- 80,000 a year.
- Presses two copper fingers together on a fuse blade and keeps doing so when the warm copper relaxes.
- Datum: midway between the two seats; y across the fingers, z up.
- Seats: 90 degree countersinks, 4 mm at the mouth, in the fingers' outer faces at y = ±5.3.
- Force wanted: about 107 N on each finger with the blade in. The blade moves each finger 0.25 mm outward from the place given.
- The space above must stay open for the blade and its handle.
- Below the seats the copper widens, and the part must pass round it: near the part's plane it reaches y = ±14.5 at z = -26. Under some of the springs a screw end stands 38.7 mm below the seats. Width up to 55 mm is free.
- Indoors; the copper may run 70 K above the air.

With the top kept open, the spring has to reach round the fingers from below. One flat, open loop of 4 mm spring steel wire does it. Its legs lean out by 14.5 degrees until the loop is 41 mm wide over the wire, which clears the copper by about 1 mm a side. Its lowest point is 38.5 mm under the seats.

The long legs keep it soft, so the blade's small movement adds little force. At the bottom the wire carries 107 N x 37.9 mm / 6.28 mm³ = 645 MPa. On the inside of the 7 mm bends that rises to about 820 MPa, which spring wire bears.

The ends are chamfered by 1.2 mm to bed in the countersinks, where they cannot slide off. The model shows the loop fitted, its ends held apart by the seats at y = ±5.3. Wire bent only to that shape would press with only about 16 N of the 107 N: it gives 32 N/mm, and the blade spreads it by 0.5 mm. So each lower bend is formed 2.3 degrees further, which brings the free ends about 2.8 mm closer together and adds the missing 90 N as preload. Stress relief and zinc flake follow, since acid plating could embrittle the wire.

The model, in CadQuery:

```python
"""Jaw spring."""

from math import radians, tan
import cadquery as cq

BLADE_H = 32
JAW_GAP = 5.5
LEAF_T = 2.5
NOSE_H = 19
FACE_Z = 35
FACE_GAP = 5.8
FACE_TOP = NOSE_H + BLADE_H - 6  # above the faces the fingers fall away from the blade's top edge
SEAT_Z = 43.5
WIRE_D, WIRE_CHAMFER = 4, 1.2
SPRING_DROP, SPRING_HALF_W, SPRING_KNEE_H = 36.5, 20.5, 29.5
SPRING_LEAN, SPRING_R = 14.5, 7
SPRING_TIP_IN, SPRING_TIP_UP = 0.35, 1.4  # where the wire's end beds, from the middle of the seat's mouth
SPRING_OVERBEND = 2.3  # degrees more at each lower bend when the wire is formed, for a preload of 90 N; the loop is drawn fitted
FACE_Y, JAW_Y = ((gap + LEAF_T) / 2 for gap in (FACE_GAP, JAW_GAP))
SEAT_Y = FACE_Y + (JAW_Y - FACE_Y) * (SEAT_Z - FACE_Z) / (FACE_TOP - FACE_Z) + LEAF_T / 2


def spring_corners():
    """Corners of the wire's centre line from tip to tip, across and up; the origin is between the seats."""
    tip = (SEAT_Y - SPRING_TIP_IN, SPRING_TIP_UP)
    knee = (SPRING_HALF_W - SPRING_KNEE_H * tan(radians(SPRING_LEAN)), SPRING_KNEE_H - SPRING_DROP)
    half = [tip, knee, (SPRING_HALF_W, -SPRING_DROP)]
    return half + [(-y, z) for y, z in half[::-1]]


corners = [cq.Vector(0, y, z) for y, z in spring_corners()]
wire = cq.Wire.makePolygon(corners)
path = wire.fillet(SPRING_R, wire.Vertices())

spring = (
    cq.Workplane(cq.Plane(origin=corners[0], xDir=(1, 0, 0), normal=corners[1] - corners[0]))
    .circle(WIRE_D / 2)
    .sweep(path)
    .faces("%PLANE")
    .edges()
    .chamfer(WIRE_CHAMFER)
)

result = spring
```
